A technician changes the forearm wiring of a small robot through a hand hole under its elbow. This part closes the hole. Origin on the elbow axis in the arm's middle plane, x towards the wrist, z up.
- Hole: x from -28 to 66, y from -24 to 24, corners of 8 mm.
- Two tabs in the hole, tapped M3 from below: at (-20, -10) with its face at z = -38, and at (58, 10) with its face at z = -20.5.
- The housing's rounded underside lies at z = -48 at x = 4, -39 at x = 32 and -29 at x = 60. The arm's fork passes close by, so nothing may stand out beyond it.
- Inside, an earth screw at (36, 15) reaches down to z = -27, with cables round it.
- No load but a hand's push. Dry rooms. White.
- 1,500 a year.

The outside has to carry on a surface curved both ways, which a mould gives for nothing, so it is injection moulded in PC-ABS with a 2.5 mm wall. The inside follows the outside and leaves the cables their room.

Its edge tapers so that it leaves the mould. The gap to the hole is about 0.4 to 0.9 mm.

The tabs lie some 8 mm inside the skin, so each screw sits in a well 6.5 mm across at its floor, in a boss that reaches up to its tab. The well's floor is 2 mm thick. An M3 x 6 button head screw then has 4 mm of thread in the tab, and its head stays below the surface, clear of the fork. All wells point straight down, the way the mould opens, so no slides are needed.

The model, in CadQuery:

```python
"""Elbow cover."""

import math
import cadquery as cq

COVER_WALL = 2.5
STOCK = 1.5
DRAFT = 2
WELL_D = 7
WELL_FLOOR = 2
CLEARANCE = {2.5: 2.9, 3: 3.4, 4: 4.5, 5: 5.5, 6: 6.6, 8: 9}
COVER_GAP = 0.6
ELBOW_END = 132
FOREARM_R = 47
ELBOW_ROWS = [(-65, -4, 10, 11, 2.1), (-63, -15, 22, 27, 2.4), (-55, -29, 38, 42, 2.7), (-39, -41, 54, 49, 2.8), (-18, -47, 64, 49, 2.7), (4, -48, 68, 47, 2.6), (32, -39, 68, 44, 2.6),
              (60, -29, 68, 43, 2.4), (86, -27, 67, 45, 2.1), (112, -27, 67, FOREARM_R, 2), (ELBOW_END + STOCK, -27, 67, FOREARM_R, 2)]
HATCH_X = (-28, 66)
HATCH_HALF = 24
HATCH_R = 8
ELBOW_COVER_SCREWS = [(-20, -10, -38), (58, 10, -20.5)]


def boss(d, at, length, draft=DRAFT):
    """A round boss that is d across at its face and widens behind it."""
    return cq.Solid.makeCone(d / 2, d / 2 + length * math.tan(math.radians(draft)), length, cq.Vector(*at), cq.Vector(0, 0, -1))


def link_section(x, z0, z1, half_width, n):
    """A link's outline across x. n: 2 an ellipse, 4 nearly square. Both halves lean in from the parting by the draft."""
    z, half, edges = (z0 + z1) / 2, (z1 - z0) / 2, []
    lean = min(math.tan(math.radians(DRAFT)) * half_width * min(n - 2, 1), 0.6 * half)
    turns = [k * math.pi / 400 for k in range(401)]
    rise = [math.sin(t) ** (2 / n) if 0 < k < 400 else 0 for k, t in enumerate(turns)]
    for high in (-half_width, half_width):
        fine = [cq.Vector(x, high * r, z + (half - lean * r) * math.copysign(abs(math.cos(t)) ** (2 / n), math.cos(t))) for t, r in zip(turns, rise)]
        run = [0]
        for a, b in zip(fine, fine[1:]):
            run.append(run[-1] + (b - a).Length)
        points = [fine[0]]
        for k in range(1, 12):
            s = run[-1] * k / 12
            i = sum(r <= s for r in run) - 1
            points.append(fine[i] + (fine[i + 1] - fine[i]) * ((s - run[i]) / (run[i + 1] - run[i])))
        points.append(fine[-1])
        ways = [cq.Vector(0, sign * high, -lean).normalized() * (run[-1] / 12) for sign in (1, -1)]
        edges.append(cq.Edge.makeSpline(points, tangents=ways, parameters=list(range(13)), scale=False))
    return cq.Wire.assembleEdges(edges)


def even(rows, count=22):
    """Rows at even steps, on curves through the given ones that never overshoot them."""
    steps = [math.hypot(b[0] - a[0], max(abs(v - u) for u, v in zip(a[1:4], b[1:4]))) for a, b in zip(rows, rows[1:])]
    rates = [[(v - u) / h for u, v in zip(a, b)] for a, b, h in zip(rows, rows[1:], steps)]
    slopes = [rates[0], *([2 * p * q / (p + q) if p * q > 0 else 0 for p, q in zip(a, b)] for a, b in zip(rates, rates[1:])), rates[-1]]
    out = []
    for i in range(count):
        s, k = i * sum(steps) / (count - 1), 0
        while k < len(steps) - 1 and s > steps[k]:
            s, k = s - steps[k], k + 1
        t, h = s / steps[k], steps[k]
        out.append([(1 + 2 * t) * (1 - t) ** 2 * a + t * (1 - t) ** 2 * h * p + t * t * (3 - 2 * t) * b + t * t * (t - 1) * h * q for a, b, p, q in zip(rows[k], rows[k + 1], slopes[k], slopes[k + 1])])
    return out


def elbow_skin(wall=0, depth=55):
    """A smooth solid through the rows, or with wall the room inside it; the round end is depth long."""
    tip, widest, inner = ELBOW_ROWS[0][0], max(r[3] for r in ELBOW_ROWS), []
    for x, z0, z1, half, n in ELBOW_ROWS:
        ahead = max(1 - abs(x - tip) / depth, 0)
        aside = wall * math.sqrt(1 - ahead ** 2)
        inner.append((x + wall * ahead, z0 + aside, z1 - aside, half - wall * half / widest, n))
    return cq.Workplane(obj=cq.Solid.makeLoft([link_section(*r) for r in even(inner)]))


def hatch_wire(z, by=0):
    x0, x1, half = HATCH_X[0] + by, HATCH_X[1] - by, HATCH_HALF - by
    points = [cq.Vector(x, y, z) for x, y in [(x0, -half), (x1, -half), (x1, half), (x0, half)]]
    wire = cq.Wire.makePolygon(points, close=True)
    return wire.fillet2D(HATCH_R - by, wire.Vertices())


def well(at, hole=CLEARANCE[3]):
    profile = [(0, 0), (hole / 2, 0), (hole / 2, -WELL_FLOOR), ((WELL_D - 0.5) / 2, -WELL_FLOOR), ((WELL_D + 0.5) / 2, -30), (0, -30)]
    return cq.Workplane("XZ", origin=at).polyline(profile).close().revolve(360, (0, 0, 0), (0, 1, 0))


edge = cq.Solid.makeLoft([hatch_wire(-15, COVER_GAP - 0.3), hatch_wire(-55, COVER_GAP + 0.4)], True)

room = elbow_skin(COVER_WALL)
for at in ELBOW_COVER_SCREWS:
    room = room.cut(cq.Workplane(obj=boss(WELL_D + 3, at, 25, 1)))

cover = elbow_skin().intersect(cq.Workplane(obj=edge)).cut(room)
for at in ELBOW_COVER_SCREWS:
    cover = cover.cut(well(at))

result = cover
```
